This is the front of a swinging fuse carrier, and the user's handle. 20,000 a year.

Datum: X from the centreline, Y up from the fuses' middle, Z out from the mounting plate.

- The carrier turns 70 degrees about Y −107, Z 70. Shut, the frame stops on a hood at Z 91. Open, its heel must clear the lower cover, whose hood is 222 mm wide with its front at Z 91 and reaches down to Y −129, and the base and the cover's shoulders beside the hood, whose fronts are at Z 88.
- The fuse holder behind has rails with front faces at Z 111.5. Screws of 4.2 mm come from behind at X ±110.5, Y −46 and 66.
- A window 200.4 mm wide, with its top at Y 74, must be held against the holder by flanges that reach X ±105.2.
- Arc chutes and their cowls stand up to Z 118 between Y 53 and 102; hot gas may escape there.
- A lock knob, 3 × 6 mm, moves from X 62 to 66 at Y 83.
- The base is 249.4 mm wide; stay within it.
- A gloved hand pulls outwards at the top with up to 400 N, and pushes as hard to shut the switch.

The handle, the window's surround and the shield for the hand can be one moulding. PA6-GF30 is stiff enough for a hollow shell with walls of 2.5 to 3 mm.

The grip is a bar 156 mm wide and 22.5 mm high at the top edge, as far from the hinge as the frame reaches. Behind it is about 30 mm of room for fingers. A floor sloping at 15 degrees closes that room from behind, so gas from the chutes doesn't reach the hand. Thirty-four pockets core the grip and leave ribs of about 2 mm, which avoids a thick section that would sink.

A land along each side of the opening presses on the window's flanges, and four cored bosses take the screws. The lock knob has a 14 × 8 mm slot. The sides are fluted, which needs two slides; a third forms the finger room.

At 400 N I estimate about 75 MPa, slightly over the 72 MPa I allow, so samples must be pulled and pushed.

CAD program (CadQuery, mm):

```python
"""Handle frame."""

import cadquery as cq
from math import sqrt

WALL, DRAFT, PLAY = 2.5, 0.55, 0.2
COVE, SHUT_OFF = 1.25, 3  # radius of inside corners, and the lean of faces on which a mould's halves shut
PILOT = 3.4
BOTH = (-1, 1)
HALF_W = 124.7
BASE_H = 88
PIVOT_Y = -107
PIVOT_Z = 70
OPEN = 70
TOP_END = 164
HOOD_Z = 91
BOTTOM_PLATE = 111
FRAME_X, FRAME_TOP, CROWN_R, CROWN_Y, CROWN_Z = 124.2, 148.5, 2450, 133, 136.4
HEEL, HEEL_R, SCOOP_R, SCOOP_Y = -96.5, 60, 80, 26
HEEL_Y = HEEL + sqrt(HEEL_R**2 - (HOOD_Z - BASE_H) ** 2)
GRIP_X, GRIP_Y, GRIP_Z, COMB_PITCH, COMB_COUNT = 78, 126, 124.5, 4.5, 34
FLOOR_Y, FLOOR_SLOPE, FLOOR_TRIM = 141, 15, 4.5  # the finger well's floor ends blunt
FLUTES_Z, FLUTE_W, PLAIN_Y, DIMPLES_Z = [94.5 + 3.8 * k for k in range(11)], 1.8, (-24, 121), (99, 119)
PANE_X = 100.2
PANE_TOP = 74
PANEL_DROP = 2.6
LAND_DROP = PANEL_DROP + WALL
FRAME_SCREWS = [(s * 110.5, y) for s in BOTH for y in (-46, 66)]
HOLDER_Z = 109
RAIL_X = 120.3
SHELF_Y = (74.2, 91.8)
KNOB_X = 62
KNOB_Y = 83


def side(half=HALF_W, y=0, z=0):
    """A workplane on the left, seen from the side; extrude by twice the half width to go right across."""
    return cq.Workplane("YZ", origin=(-half, y, z))


def pad(half, y0, y1, start, end, draft=DRAFT):
    """A block, even left and right, that narrows by the draft from height start to height end."""
    return (
        cq.Workplane("XY", origin=(0, (y0 + y1) / 2, start))
        .rect(2 * half, y1 - y0)
        .extrude(end - start, taper=draft)
    )


def cove(body, where, radius=COVE):
    """Rounds the inside corners that a body has so far; where picks them by their middles."""
    shape = body.val()

    def inside_corner(edge):
        middle = edge.positionAt(0.5)
        if not where(middle):
            return False
        faces = edge.ancestors(shape, "Face").Faces()
        if len(faces) != 2:
            return False
        a, b = [face.normalAt(middle) for face in faces]
        # stepping out of one face and into the other meets material only at an inside corner
        return a.cross(b).Length > 0.5 and shape.isInside(middle + (a - b) * 0.01)

    return body.edges().filter(inside_corner).fillet(radius)


def crown(y):
    """How far the carrier's curved front stands out at y."""
    return CROWN_Z - (y - CROWN_Y) ** 2 / (2 * CROWN_R)


def under_crown(drop, half=HALF_W):
    """All that lies at least drop under the crown."""
    return side(half).moveTo(CROWN_Y, CROWN_Z - CROWN_R).circle(CROWN_R - drop).extrude(2 * half)


def side_view(drop, rim, half=HALF_W):
    """The carrier from the side, drop under its crown and rim inside its ends."""
    heel = side(half).moveTo(HEEL_Y, BASE_H).circle(HEEL_R - rim).extrude(2 * half)
    body = (
        side(half)
        .polyline([(HEEL_Y, HOOD_Z), (FRAME_TOP - rim, HOOD_Z), (FRAME_TOP - rim - 0.6, 150), (HEEL_Y, 150)])
        .close()
        .extrude(2 * half)
    )
    hood = (
        side(half)
        .moveTo(-TOP_END, HOOD_Z)
        .rect(2 * TOP_END, 150 - HOOD_Z, centered=False)
        .extrude(2 * half)
    )
    return heel.union(body).intersect(hood).intersect(under_crown(drop, half))


def crown_section():
    """A workplane for sections, given across and from the crown."""
    return cq.Workplane("XZ", origin=(0, CROWN_Y, CROWN_Z))


def along_crown(section):
    """A section, given across and from the crown, swept down the front."""
    return section.revolve(6, (0, -CROWN_R), (1, -CROWN_R))


def well_floor(wall):
    """What lies behind the sloping floor of the finger well, which shields the hand as the switch opens."""
    return (
        side(HALF_W, FLOOR_Y, HOOD_Z)
        .transformed(rotate=(0, 0, -FLOOR_SLOPE))
        .moveTo(-50, -30)
        .rect(50 - FLOOR_TRIM, 30 - wall, centered=False)
        .extrude(2 * HALF_W)
    )


def finger_recess(wall):
    """The dished front and the scoop under the grip, or what lies a wall behind them."""
    if wall:
        half = [(70, -19), (85, -10.8), (99, -LAND_DROP - 0.2), (99, -LAND_DROP), (105.5, -LAND_DROP), (110, 0)]
        section = crown_section().polyline(half + [(-u, v) for u, v in reversed(half)]).close()
    else:
        section = (
            crown_section()
            .moveTo(70, -16.3)
            .threePointArc((99.5, -PANEL_DROP), (119, 0.1))
            .lineTo(119, 5)
            .lineTo(-119, 5)
            .lineTo(-119, 0.1)
            .threePointArc((-99.5, -PANEL_DROP), (-70, -16.3))
            .close()
        )
    brow = (
        side()
        .moveTo(SCOOP_Y, BASE_H)
        .circle(SCOOP_R - wall)
        .extrude(2 * HALF_W)
        .union(side().moveTo(-TOP_END, 0).rect(TOP_END + SCOOP_Y, 150, centered=False).extrude(2 * HALF_W))
        .intersect(under_crown(PANEL_DROP + wall))
    )
    if wall:
        brow = brow.edges("|X").edges(">Z").fillet(COVE)
    return (
        along_crown(section)
        .union(pad(GRIP_X + 0.2 + wall, SCOOP_Y, TOP_END, 140, HOOD_Z))
        .intersect(pad(HALF_W, -TOP_END, GRIP_Y + wall, 140, HOOD_Z))
        .cut(brow)
        .cut(well_floor(wall))
    )


def grip_room():
    """Finger room and ribs behind the grip."""
    room = (
        cq.Workplane("XZ", origin=(0, FRAME_TOP + 2, (BASE_H + GRIP_Z) / 2))
        .rect(2 * (GRIP_X - 0.4), GRIP_Z - BASE_H)
        .extrude(FRAME_TOP + 2 - (GRIP_Y - 1), taper=DRAFT)
    )
    low, high = GRIP_Z - 1, CROWN_Z - 3.3
    comb = (
        cq.Workplane("XZ", origin=(0, FRAME_TOP + 1, (low + high) / 2))
        .rarray(COMB_PITCH, 1, COMB_COUNT, 1)
        .rect(2.6, high - low)
        .extrude(FRAME_TOP + 1 - (GRIP_Y + 3), taper=DRAFT)
    )
    return room.union(comb).cut(well_floor(0))


def frame_room():
    """All that is hollow from behind."""
    room = (
        side_view(3, WALL)
        .intersect(pad(FRAME_X - 2.8, -TOP_END, TOP_END, HOOD_Z, 140))
        .cut(finger_recess(WALL))
        .cut(pad(GRIP_X + 0.2 + WALL, GRIP_Y, TOP_END, 140, HOOD_Z))
    )
    # when open, the heel clears the lower cover and the base
    cover = pad(BOTTOM_PLATE + 1.5, HEEL - 2, HEEL + 10, HOOD_Z, 103, draft=SHUT_OFF)
    base = (
        side(HALF_W, PIVOT_Y, PIVOT_Z)
        .transformed(rotate=(0, 0, -OPEN))
        .moveTo(-22, 0)
        .rect(22, BASE_H - PIVOT_Z + 1, centered=False)
        .extrude(2 * HALF_W)
    )
    return room.union(cover).union(base)


def flute_start(z):
    """Where a side groove runs out against the heel or the crown."""
    heel = HEEL_Y - sqrt((HEEL_R - WALL) ** 2 - (z - BASE_H) ** 2)
    return max(heel, CROWN_Y - sqrt(2 * CROWN_R * (CROWN_Z - WALL - z)))


frame = side_view(0, 0, FRAME_X).edges("|X").edges(">Z").fillet(1)
for s in BOTH:
    bevel = along_crown(crown_section().polyline([(s * 117, 0.15), (s * 125, -0.9), (s * 125, 1)]).close())
    frame = frame.cut(bevel.rotate((0, CROWN_Y, CROWN_Z - CROWN_R), (1, CROWN_Y, CROWN_Z - CROWN_R), -0.5))
frame = frame.cut(finger_recess(0)).cut(frame_room())
frame = cove(frame, lambda p: abs(p.x) > RAIL_X or p.y > GRIP_Y + 1)
frame = cove(frame, lambda p: abs(p.x) < GRIP_X + 1 and SHELF_Y[1] < p.y < GRIP_Y - 1)  # round the floor of the finger well
frame = frame.cut(grip_room())
frame = frame.cut(pad(PANE_X + 0.5, -TOP_END, PANE_TOP + PLAY, 140, HOOD_Z))
knob = cq.Workplane("XY", origin=(KNOB_X, KNOB_Y, CROWN_Z)).rect(14, 8).extrude(-7).edges("|Z").fillet(1.8)
frame = frame.cut(knob)

# fluted sides with two plain bands
FLUTE_DEPTH = 1.2


def flank():
    """A workplane at the bottom of the right side's flutes."""
    return cq.Workplane("YZ", origin=(FRAME_X - FLUTE_DEPTH, 0, 0))


flutes = flank()
for z in FLUTES_Z:
    start = flute_start(z)
    flutes = flutes.moveTo(start, z - FLUTE_W / 2).rect(FRAME_TOP - 3 - start, FLUTE_W, centered=False)
flutes = flutes.extrude(FLUTE_DEPTH)
bands = (
    flank()
    .pushPoints([(y, (HOOD_Z + 140) / 2) for y in PLAIN_Y])
    .rect(12, 140 - HOOD_Z)
    .extrude(FLUTE_DEPTH)
)
tile = flank().moveTo(PLAIN_Y[1] + 10, 130.6).rect(9, 7).extrude(FLUTE_DEPTH)
dimples = (
    flank()
    .pushPoints([(y, z) for y in PLAIN_Y for z in DIMPLES_Z])
    .circle(7.5 / 2)
    .moveTo(PLAIN_Y[1] + 10.5, 130.6)
    .circle(5 / 2)
    .extrude(FLUTE_DEPTH)
)
strokes = flank()
for y, top in zip(PLAIN_Y, (128, 133)):
    for low, high in ((105, 113), (125, top)):
        for s in BOTH:
            strokes = strokes.moveTo(y + s * 2.6, (low + high) / 2).rect(2.6, high - low)
strokes = strokes.extrude(FLUTE_DEPTH)
flutes = flutes.cut(bands).cut(tile).union(dimples).union(strokes)
frame = frame.cut(flutes).cut(flutes.mirror("YZ"))

# screw bosses
for x, y in FRAME_SCREWS:
    top, bottom = crown(y) - 2.2, HOLDER_Z + WALL
    boss = cq.Workplane("XY", origin=(x, y, top)).circle(8.8 / 2).extrude(bottom - top, taper=DRAFT)
    pilot = cq.Workplane("XY", origin=(x, y, bottom)).circle(PILOT / 2).extrude(crown(y) - 3.2 - bottom, taper=DRAFT)
    frame = frame.union(boss).cut(pilot)

result = frame
```
